A pair of angular contact bearings in a gearbox needs 0.02 mm of preload, and this part sets it. It fills the gap between the rear housing's floor, the datum, and the lower bearing's outer ring, nominally 4.5 above. The gap differs a little in each gearbox and is measured at assembly. When the housing screws close the joint, this part presses on the ring.

It lies in the 72.02 bore that also guides the 72 outer ring. That ring's face reaches in to 66.2; the inner ring, up to 60.8 across, turns and must not be touched. A fixed retainer, 66 across and 3.6 high, stands on the same floor. Thrust is 514 N, or 1,540 N in a sudden stop. We build 1,500 gearboxes a year, one in each.

The space allows a plain ring between 66 and 72.02. It is 71.95 outside, so it drops into the housing's bore by hand. Inside it is 67, which clears the retainer by 0.5 all round and stays well outside the turning inner ring.

Thickness is the only size that does the work. The ring is turned from tube a little over its nominal 4.5, and both faces are ground parallel to suit the measured gap. At 1,500 a year, fitting each one costs less than holding the depths of several housings and bearings to hundredths.

Under 1,540 N the faces see less than 5 MPa, so C45 needs no hardening. The edges are broken by 0.3 to keep burrs off the ground faces.

CAD program (CadQuery, mm):

```python
"""Carrier spacer."""

import cadquery as cq

LONG_REAR_TOP = 64
EDGE = 0.3
SLIP = 0.05
REAR_BEARING = (55, 72, 9, 4.5, 26)  # each bearing of the pair, angular contact 71811 at 25 degrees: bore, outside, width, ball, number of balls
SPIGOT_L = 5
SPIGOT_ROOM = 0.5
REAR_FLOOR_Z = LONG_REAR_TOP - SPIGOT_L - SPIGOT_ROOM
FIRST_MESH_Z = 79
FIRST_CAGE_L = 14
FIRST_CAGE_Z = FIRST_MESH_Z - FIRST_CAGE_L / 2
FIRST_END = FIRST_CAGE_Z - REAR_BEARING[2]
SPACER_BORE, SPACER_T = 67, FIRST_END - REAR_FLOOR_Z  # each spacer is ground to give 0.02 of preload, and one thickness is drawn

d = REAR_BEARING[1] - SLIP

result = (
    cq.Workplane("XY")
    .circle(d / 2)
    .circle(SPACER_BORE / 2)
    .extrude(SPACER_T)
    .edges("%CIRCLE")
    .chamfer(EDGE)
)
```
